At each corner of a bench's base stands a leg that carries the case and joins a long rail to an end frame. Taking its top, level with the case's underside, as datum: a 20 mm square rail butts against its inner face, with an M6 thread on an axis 10 mm down; two 20 mm square cross tubes meet the adjoining face, centred 10 and 110 mm down; and the floor is 125 mm down, under a 3 mm thick cap, 20 mm square. The rail's screw has a head 10 mm wide and 4 mm high, which must bear on a loose spacer 17 mm long, dropped in from the top and resting against the rail-side wall; a sitter on a corner can put 1,100 N on one leg, and 40,000 are needed a year.

I use 20 × 20 × 1.2 mm tube in S235, matching its neighbours' width and easy to weld. The length is 125 − 3 = 122 mm. The 17.6 mm bore leaves the spacer 0.6 mm of play to drop in.

The screw passes a 6.6 mm hole in the inner wall. In the outer wall the hole is 10.5 mm, so the head goes through and presses on the spacer. The clamping force then runs through spacer and inner wall and does not squeeze the tube.

The weakest sections, at these holes and at the fine lines round the foot, keep about 66 mm²: 1,100 / 66 = 17 MPa. The lines round the foot are 0.3 mm deep, and two scored lines on the outer face 0.4 mm, so at least 0.8 mm of wall remains.

The tube is sawn square and machined, then powder coated after welding.

The part in CadQuery (millimetres):

```python
"""Leg. Lies along x with its upper end at the origin and its outer face up."""

import cadquery as cq

ENDS = (-1, 1)
BASE_H = 125
TUBE = 20
TUBE_R = 2
SCORE_PITCH, SCORE_FROM, SCORE_TO = 9.5, 14, 38  # two scored lines over each spacer
SCORE_W, SCORE_DEPTH = 0.9, 0.4  # their vee section
LEG_RINGS = (3, 7)
RING_W, RING_DEPTH = 0.6, 0.3  # their section
TUBE_WALL = 1.2
M6_HOLE_D = 6.6
HEAD_HOLE_D = 10.5
CAP_H = 3
LEG_L = BASE_H - CAP_H


def rounded_bar(size, radius):
    return cq.Workplane("YZ").rect(size, size).extrude(LEG_L).edges("|X").fillet(radius)


def ring(size, x):
    """A line across the tube's four flats, which runs out in its corners."""
    return (
        cq.Workplane("YZ", origin=(x, 0, 0))
        .rect(size + 1, size + 1)
        .rect(size - 2 * RING_DEPTH, size - 2 * RING_DEPTH)
        .extrude(RING_W)
    )


leg = rounded_bar(TUBE, TUBE_R).cut(rounded_bar(TUBE - 2 * TUBE_WALL, TUBE_R - TUBE_WALL))
leg = (
    leg.copyWorkplane(cq.Workplane("XY", origin=(0, 0, TUBE / 2)))
    .pushPoints([(TUBE / 2, 0)])
    .cboreHole(M6_HOLE_D, HEAD_HOLE_D, 2 * TUBE_WALL)
)
leg = (
    leg.copyWorkplane(cq.Workplane("XY", origin=(0, 0, TUBE / 2)))
    .pushPoints([((SCORE_FROM + SCORE_TO) / 2, j * SCORE_PITCH / 2) for j in ENDS])
    .slot2D(SCORE_TO - SCORE_FROM + SCORE_W, SCORE_W)
    .cutBlind(-SCORE_DEPTH, taper=45)
)
for up in LEG_RINGS:
    leg = leg.cut(ring(TUBE, LEG_L - up))

result = leg
```
